The pipette's joystick comes up through a round hole in the shell. We need a white part on the stick that closes this hole at every tilt and carries the blue thumb cap.

All heights are above the stick's pivot. The stick is 3 mm across and ends at 13 mm; from 7 mm up it has a flat 0.5 mm deep. It tilts 12° any way, under 1 to 2 N from the thumb. The joystick's body is 13.2 mm square and reaches 4.5 mm; its potentiometers reach 4 mm high and 9.8 mm out.

The shell is hollowed to a 15.4 mm radius about the pivot. Its hole is 23.2 mm across, with the edge at 10.1 mm.

The cap's underside is a 15 mm radius about the pivot and its top is at 17.6 mm. White marks must show through it: a 2.9 mm dot and four outward triangles, 3.6 mm wide and 2.4 mm high, bases 2.5 mm from the axis, corners rounded 0.4 mm. Make 5,000 a year.

A part of a sphere centred on the pivot keeps the same gap to the shell however the stick tilts. With a 15 mm radius in the shell's 15.4 mm hollow, that gap is 0.4 mm.

The rim's height decides whether the hole stays closed. At 6.3 mm above the pivot, the rim lies 65° from the axis and the hole's edge 49°. After 12° of tilt, 4° of lap remain, about 1.1 mm.

It is moulded in white PC-ABS with a 1.4 mm wall. A boss inside, 5.4 mm across, takes 5.5 mm of the stick with 0.025 mm of play a side and is bonded there. Its flat matches the stick's, so the arrows can't turn away from the directions they show. The boss starts at 7.5 mm, 3 mm above the joystick's body.

The dot and arrows are posts that pass through the cap to its top face, 0.05 mm smaller all round than its openings. They centre the cap and keep it from turning, but straight posts with play can't stop it lifting off, so solvent cement bonds it to the dome. The posts show white in blue, so no print can wear off under the thumb.

The part in build123d (millimetres):

```python
"""Dome."""

from math import radians, tan
from build123d import *

DRAFT = 0.6
DOME_R = 15
DOME_RIM = 6.3
STICK_D = 3
STICK_TOP = 13
CAP_TOP = 17.6
CUT = Mode.SUBTRACT


def turned(*points):
    """An outline of (r, z) points, turned about Z."""
    with BuildPart() as part:
        with BuildSketch(Plane.XZ):
            Polygon(*points, align=None)
        revolve()
    return part.part


def peg(d, start, end, draft=DRAFT):
    """A round boss or hole along Z, d across at start, that narrows toward end."""
    return turned((0, start), (d / 2, start), (d / 2 - abs(end - start) * tan(radians(draft)), end), (0, end))


def pad(width, length, start, end, corner=0, draft=DRAFT):
    """A rectangular block or pocket along Z that narrows from start toward end."""
    with BuildPart() as part:
        with BuildSketch(Plane.XY.offset(start)):
            RectangleRounded(width, length, corner) if corner else Rectangle(width, length)
        extrude(amount=end - start, taper=draft)
    return part.part


def stick_shaft(play=0):
    with BuildPart() as shaft:
        add(peg(STICK_D + play, 0, STICK_TOP, 0))
        with Locations((0, (STICK_D + play) / 2)):  # the flat keys the dome
            add(pad(4, 1, 7, STICK_TOP + 1, draft=0), mode=CUT)
    return shaft.part


def posts(play=0):
    """The dome's dot and four arrows, which carry the cap."""
    with BuildPart() as marks:
        with BuildSketch(Plane.XY.offset(DOME_R - 1.2)) as outline:
            with PolarLocations(3.2, 4):
                Polygon((-0.7, -1.8), (1.7, 0), (-0.7, 1.8), align=None)
            fillet(outline.vertices(), 0.4)
            Circle(1.45)
            if play:
                offset(amount=-play)
        extrude(amount=CAP_TOP - DOME_R + 1.2)
    return marks.part


with BuildPart() as dome:
    Sphere(DOME_R)
    Sphere(DOME_R - 1.4, mode=CUT)
    split(bisect_by=Plane.XY.offset(DOME_RIM))
    add([peg(5.4, DOME_R - 1, 7.5), posts(0.05)])
    add(stick_shaft(0.05), mode=CUT)

result = dome.part
```
